The hollow leg of a small walking robot needs a closure that also holds the ankle servo in place. Take the desk as z 0 and the leg's upright centre line as x = y = 0, with x rearward.

The leg's mouth, at z 9.5, is 29.2 long and 21 wide inside, with corners of 3.5 radius. Two countersunk screws, 2 x 8, come through its 1.5 mm end walls at z 13.1: from the front at y 6.7, from the rear at y -6.7. The servo's case is 12.2 wide and ends at z 15.5. Its lower tab has its rear face at x -3.2 and a hole at y 0, z 13.1, for a 2 x 8 screw from the front. The servo's lead leaves the case bottom at x 9.4 and turns up past the +y side. Ribs in the leg, 0.9 thick, come down to z 15.25 on both sides of the case, at x -8 and 8, and to z 10.85 behind it, at y -3.5 and 3.5 from x 12.9 to the rear wall.

When a child pulls the foot with 90 N, about half pushes the servo down onto this part. The foot's trough, 17.5 in radius about z 21.5, must stay clear. 20,000 a year.

All three screws lie level, at the same height, so a flat plate alone cannot hold them. The part is a 1.25 mm plate with bosses standing on it, moulded in ABS. Pin slides core the pilots, two from the front and one from behind.

The plate fits the mouth with 0.15 mm all round and starts at z 9.6, so it stays inside the leg and clear of the foot.

The two end bosses stand on a diagonal, as the leg's screws do. A third, in the middle, has its face against the servo's tab. A cross beam 2 mm thick ties them together, and a pull on the foot goes from the servo through the beam to the two end screws instead of bending the thin plate.

Bosses and beams end at z 15.25, which leaves 0.25 mm under the case. There they meet the leg's side ribs, as the plate's top meets the rear ones, so the part cannot go in too far. Between them, toward the rear and the +y side, the plate stays bare, and the lead has its way out from under the servo.

CAD program (CadQuery, mm):

```python
"""Leg floor. Closes the leg's mouth and carries the ankle servo's lower tab. It is screwed through the leg's front and rear walls."""

from math import radians, tan
import cadquery as cq

ANKLE_Z = 21.5
SIDES = (-1, 1)  # front and rear for the end bosses, left and right for the side beams
RIB = 1.2
DRAFT = 0.6
PLAY = 0.15
FIT = 0.25
PILOT = 1.6
BOSS = 4.2
LEAD_IN = 0.3
LONG_SCREW = 8
SERVO_L = 23.2
SERVO_END = 6
TAB_Z = 15.6
TAB_T = 2.2
TAB_PITCH = 28
SERVO_MID = SERVO_L / 2 - SERVO_END
TAB_HOLES = (SERVO_MID - TAB_PITCH / 2, SERVO_MID + TAB_PITCH / 2)
LEG_LOW = 9.5
LEG_TOP = 45.2
LEG_WALL = 1.5
LEG_MOUTH, LEG_CROWN, LEG_CORNER = (32.2, 24), (29.6, 16), 5
ANKLE_SERVO_X = 12.4
SERVO_GRIP = 6.25
LEG_FLOOR_Z, LEG_FLOOR_T, FLOOR_SCREW_X, FLOOR_SCREW_Y, FLOOR_SCREW_Z = 9.6, 1.25, 15.8, 6.7, 13.1
GUIDE_X = 8
FLOOR_BEAM_T = 2
ANKLE_TAB_X = ANKLE_SERVO_X - TAB_Z
LEG_FLOOR_TOP = ANKLE_Z - SERVO_END - FIT


def slope(angle):
    return tan(radians(angle))


def block(xs, ys, tip, root, draft=DRAFT):
    """An upright rib that spans xs and ys at its tip and grows by the draft toward its root."""
    grow = 2 * (tip - root) * slope(draft)
    return (
        cq.Workplane("XY", origin=(sum(xs) / 2, sum(ys) / 2, root))
        .rect(abs(xs[1] - xs[0]) + grow, abs(ys[1] - ys[0]) + grow)
        .extrude(tip - root, taper=draft)
    )


def pilot(mouth, way, depth, d=PILOT):
    """A cored hole from its mouth along x, toward +x or -x by way, d across at half its depth, with draft and a lead-in."""
    r = lambda z: d / 2 + (depth / 2 - z) * slope(DRAFT)
    return (
        cq.Workplane(cq.Plane(origin=mouth, xDir=(0, 1, 0), normal=(0, 0, -way)))
        .polyline([(0, -LEAD_IN), (r(LEAD_IN) + 2 * LEAD_IN, -LEAD_IN), (r(LEAD_IN), LEAD_IN), (r(depth), depth), (0, depth)])
        .close()
        .revolve(360, (0, 0, 0), (0, 1, 0))
    )


def about(middle, size):
    return middle - size / 2, middle + size / 2


def leg_outline(z, inset):
    """The leg's section at that height."""
    w, h = [a + (b - a) * (z - LEG_LOW) / (LEG_TOP - LEG_LOW) - 2 * inset for a, b in zip(LEG_MOUTH, LEG_CROWN)]
    outline = cq.Sketch().rect(w, h).vertices().fillet(LEG_CORNER - inset).reset()
    return outline.moved(cq.Location(cq.Vector(0, 0, z)))


def leg_slice(low, high, inset):
    """The room in the leg's tapered block between two heights."""
    return cq.Workplane("XY").placeSketch(leg_outline(low, inset), leg_outline(high, inset)).loft(ruled=True)


def tab_pilot():
    return pilot((ANKLE_TAB_X, 0, ANKLE_Z + TAB_HOLES[0]), 1, LONG_SCREW - 0.5)


def floor_pilot(end):
    return pilot((end * (FLOOR_SCREW_X - LEG_WALL), -end * FLOOR_SCREW_Y, FLOOR_SCREW_Z), -end, LONG_SCREW - LEG_WALL + 0.6)


top, tab_face, long = LEG_FLOOR_Z + LEG_FLOOR_T, ANKLE_TAB_X + 0.02, LEG_MOUTH[0]
boss_end = FLOOR_SCREW_X - LONG_SCREW - 1.6

floor = block((tab_face, tab_face + FLOOR_BEAM_T), about(0, 2 * SERVO_GRIP + FLOOR_BEAM_T), LEG_FLOOR_TOP, top - 0.5)  # carries a pull on the foot to the screws
for s in SIDES:
    floor = floor.union(block((s * boss_end, s * long), about(-s * FLOOR_SCREW_Y, BOSS), LEG_FLOOR_TOP, top - 0.5))
    floor = floor.union(
        block((-GUIDE_X - RIB, tab_face + FLOOR_BEAM_T), (s * (SERVO_GRIP + FIT), s * (SERVO_GRIP + FIT + FLOOR_BEAM_T)), LEG_FLOOR_TOP, top - 0.5)
    )
floor = floor.union(
    block((tab_face, boss_end + 1), about(-FLOOR_SCREW_Y - FLOOR_BEAM_T / 2 + 0.2, FLOOR_BEAM_T - 0.2), LEG_FLOOR_TOP, top - 0.5)
)

result = (
    floor.intersect(leg_slice(LEG_FLOOR_Z, LEG_FLOOR_TOP + 1, LEG_WALL + PLAY + 0.02))
    .union(leg_slice(LEG_FLOOR_Z, top, LEG_WALL + PLAY))
    .union(block((tab_face, ANKLE_TAB_X + LONG_SCREW - TAB_T + 1), about(0, BOSS), LEG_FLOOR_TOP, top - 0.5))
    .cut(tab_pilot())
    .cut(floor_pilot(-1))
    .cut(floor_pilot(1))
)
```
